An annular air piston locks a CNC rotary table by pressing a thin disc onto a fixed face. Heights are above the cylinder floor, on which it rests when released.
- Cylinder: 290 H8 bore, widened to 295 mm below 8 mm. Air enters from the side at 4 mm.
- Inner guide: a 134.85 mm hub that carries its own O-ring.
- Disc: 260 mm across, underside at 24.35 mm. The fixed face opposite spans 236 to 260 mm. Travel is 0.4 mm, then 0.15 mm while the disc bends.
- Return springs: twelve, 8 mm across, on a 272 mm circle, 1.4 kN in all, seated 41 mm up.
- Guide pins: three, 8.01 mm, at 15°, 135° and 255° on the same circle, reaching down to 11 mm.
- Duty: 800 N m locked at 5 bar, friction 0.15; half of this torque passes through the piston to the pins. Maximum 6 bar.
- Make 60 a year.

At 5 bar the ring between 290 and 135 mm gives 51,700 x 0.5 = 25.9 kN. Less 1.4 kN for the springs, two disc faces hold 2 x 0.15 x 24,500 x 0.124 = 911 N m.

The piston is turned from C45. Outside, O-ring groove and bore are cut in one chucking, so they run true to each other. A raised land, 236 to 260 mm across, presses only opposite the fixed face. It stops 0.4 mm below the disc, and the springs stand on the lower rim outside it.

Underneath, only a narrow foot at the bore touches the floor. The rest is 1 mm higher, so air spreads under the piston at once.

Three radial slots take the pins. Each pin carries 400/0.136/3 = 0.98 kN. The slots are 8.03 mm wide, for little turning play, and 9 mm long, which leaves 1.8 mm to the O-ring groove. They are 10 mm deep, so the pins never touch bottom.

The model, in build123d:

```python
"""Brake piston."""

from math import dist
from build123d import *

GLAND_W = 4
GLAND_DEPTH = 2.5
SLIDING_GLAND = 2.68
DECK_Z, DISC_D, DISC_T, DISC_GAP, STROKE = 70, 260, 1.5, 0.15, 0.4
DISC_Z = DECK_Z - DISC_GAP - DISC_T
PISTON_D, PISTON_BORE, PISTON_Z, PISTON_T, LAND_D, PISTON_PLAY = 290, 135, 44, 19, 236, 0.15
SPRING_CIRCLE, GUIDE_ANGLES = 272, (15, 135, 255)
SPRING_Z = PISTON_Z + PISTON_T
GUIDE_L, GUIDE_W, GUIDE_DEPTH = 9, 8.03, 10  # radial slots, which pass the piston's half of the torque to the pins


def relief(before, after, root, z0, z1):
    """A groove between two diameters, going up."""
    return [(before / 2, z0), (root / 2, z0), (root / 2, z1), (after / 2, z1)]


def gland(d, bore, z, depth=GLAND_DEPTH):
    """An O-ring's groove in a spigot."""
    return relief(d, d, bore - 2 * depth, z - GLAND_W / 2, z + GLAND_W / 2)


def broken(*corners):
    """A turned outline of (r, z); a third number chamfers that corner."""
    points = []
    for k, (r, z, *size) in enumerate(corners):
        if not size:
            points.append((r, z))
            continue
        for near in (corners[k - 1], corners[(k + 1) % len(corners)]):
            share = size[0] / dist((r, z), near[:2])
            points.append((r + share * (near[0] - r), z + share * (near[1] - z)))
    return points


def lowered(outline, z0):
    return [(r, z - z0) for r, z in outline]


PISTON_GLAND_Z = 58
PISTON = lowered(broken(
    (PISTON_BORE / 2 + 8, PISTON_Z), (PISTON_BORE / 2 + 9, PISTON_Z + 1), ((PISTON_D - PISTON_PLAY) / 2, PISTON_Z + 1, 2),
    *gland(PISTON_D - PISTON_PLAY, PISTON_D, PISTON_GLAND_Z, SLIDING_GLAND), ((PISTON_D - PISTON_PLAY) / 2, SPRING_Z, 0.5), (DISC_D / 2, SPRING_Z),
    (DISC_D / 2, DISC_Z - STROKE, 0.5), (LAND_D / 2, DISC_Z - STROKE), (LAND_D / 2 - 5, SPRING_Z),
    (PISTON_BORE / 2, SPRING_Z, 0.5), (PISTON_BORE / 2, PISTON_Z, 1.5)), PISTON_Z)
CUT = Mode.SUBTRACT


def turned(outline):
    with BuildPart() as body:
        with BuildSketch(Plane.XZ):
            Polygon(*outline, align=None)
        revolve(axis=Axis.Z)
    return body.part


with BuildPart() as piston:
    add(turned(PISTON))
    with BuildSketch(Plane.XY.offset(PISTON_T)):
        with PolarLocations(SPRING_CIRCLE / 2, len(GUIDE_ANGLES), GUIDE_ANGLES[0]):
            SlotOverall(GUIDE_L, GUIDE_W)
    extrude(amount=-GUIDE_DEPTH, mode=CUT)

result = piston.part
```
